Design the hollow shaft of a robot joint's motor. It drives a strain wave gear at one end and carries brake and encoder at the other.

Positions from the gear's top face, toward the brake:
- −17 to −1 mm: the gear's wave generator, 39 mm H7 bore with one flat; it must resist about 400 N of axial thrust.
- 0.5 to 7.5 mm: rubber seal for 40 mm.
- 9.5 and 63.5 mm: the near ends of two ball bearings, 40 × 62 × 12 mm, each held from the inside.
- 29.5 to 55.5 mm: magnet ring, 46 mm bore, put on from the brake's end.
- 80.5 to 90.5 mm: brake hub, 39 mm bore with one flat.
- 98 to 105 mm: encoder hub, 39 mm bore.
- A 30 mm tube that doesn't spin with the shaft passes right through.

Up to 3,160 rpm and 7 N m. Gear seat and front bearing seat must run true within 0.01 mm. 240 a year.

Torque hardly loads this shaft: 6.7 N m gives about 1 MPa in the 39/31 mm section. True running and hard seats decide it. I turn it from heat-treated 42CrMo4 hollow bar, which has about 30 HRC. At 3,160 rpm the seal's lip rubs at 6.6 m/s and needs about 55 HRC under it, so I induction-harden the seal track, about 1 mm deep. Then I grind nose, journals and seal track in one set-up.

The 31 mm bore clears the tube by 0.5 mm all round. Outside, the diameters climb from both ends toward the middle, 39, 40, 46 and 49 mm, so each part slides on from its own end. The 46 mm seat ends in shoulders that stop both bearings, and the 49 mm collar stops the magnets.

The nose is ground to 39.04 mm, so the wave generator sits as a press fit that resists the thrust. A flat 1.3 mm deep keys it, and a second one keys the brake hub. At the flats, 2.7 mm of wall is left. The shaft is 122 mm long and ends flush with the encoder hub's seat.

The part in OpenSCAD (millimetres):

```openscad
// Rotor shaft 115.

$fn = 96;
eps = 0.01;

JOURNAL_PRESS = 0.006;
NOSE_PRESS = 0.02;

SPRING_ROOM = 2.5;
SHIELD_FLOOR = 2;
CARRIER_T = 3;

// Motor 115. z runs from the gear's top toward the brake
nose = 17;  // of the shaft, in the wave generator
stator_stack = 26;
stator_end_turns = 7;
bearing_bore = 40;  // 6908
bearing_outside = 62;
bearing_width = 12;
seal_width = 7;
tube_outside = 30;  // output tube
brake_height = 22;
flat = 1.3;  // depth of the shaft's flats

front_bearing = seal_width + 2.5;
floor_z = front_bearing + bearing_width;
stack_foot = floor_z + 1 + stator_end_turns;
rear_bearing = stack_foot + stator_stack + stator_end_turns + 1;
shield_height = bearing_width + SPRING_ROOM + SHIELD_FLOOR;
shield_top = rear_bearing + shield_height;
brake_top = shield_top + brake_height;
carrier_top = brake_top + CARRIER_T;
shaft_end = bearing_bore - 1;
shaft_flat = shaft_end / 2 - flat;
magnet_seat = bearing_bore + round((bearing_outside - bearing_bore) / 4);

bore = tube_outside / 2 + 0.5;
end = shaft_end / 2;
journal = bearing_bore / 2 + JOURNAL_PRESS;
seat = magnet_seat / 2;
rear = rear_bearing + bearing_width + 1;

rotor_shaft_section = [
    [bore, -nose, 0.3], [end + NOSE_PRESS, -nose, 0.3], [end + NOSE_PRESS, -1],
    [journal, 0], [journal, floor_z], [seat, floor_z],
    [seat, stack_foot - 3], [seat + 1.5, stack_foot - 3], [seat + 1.5, stack_foot], [seat, stack_foot],
    [seat, rear_bearing, 0.3], [journal, rear_bearing],
    [journal, rear], [end, rear + 1], [end, carrier_top, 0.3], [bore, carrier_top, 0.3]
];

// For the wave generator and for the brake's hub.
shaft_flats = [[-nose - eps, -1.5], [shield_top + 0.5, carrier_top + eps]];

function xy(p) = [p[0], p[1]];

// The point at a distance from p toward q.
function toward(p, q, distance) = xy(p) + (xy(q) - xy(p)) * distance / norm(xy(q) - xy(p));

// Corners [r, z], with each [r, z, chamfer] broken into two.
function chamfered(points) = let (n = len(points)) [
    for (i = [0 : n - 1])
        let (p = points[i], before = points[(i + n - 1) % n], after = points[(i + 1) % n])
            each len(p) == 2 ? [p] : [toward(p, before, p[2]), toward(p, after, p[2])]
];

module block(x0, x1, y0, y1, z0, z1) {
    translate([x0, y0, z0])
        cube([x1 - x0, y1 - y0, z1 - z0]);
}

difference() {
    rotate_extrude()
        polygon(chamfered(rotor_shaft_section));
    for (z = shaft_flats)
        block(shaft_flat, shaft_end, -shaft_end, shaft_end, z[0], z[1]);
}
```
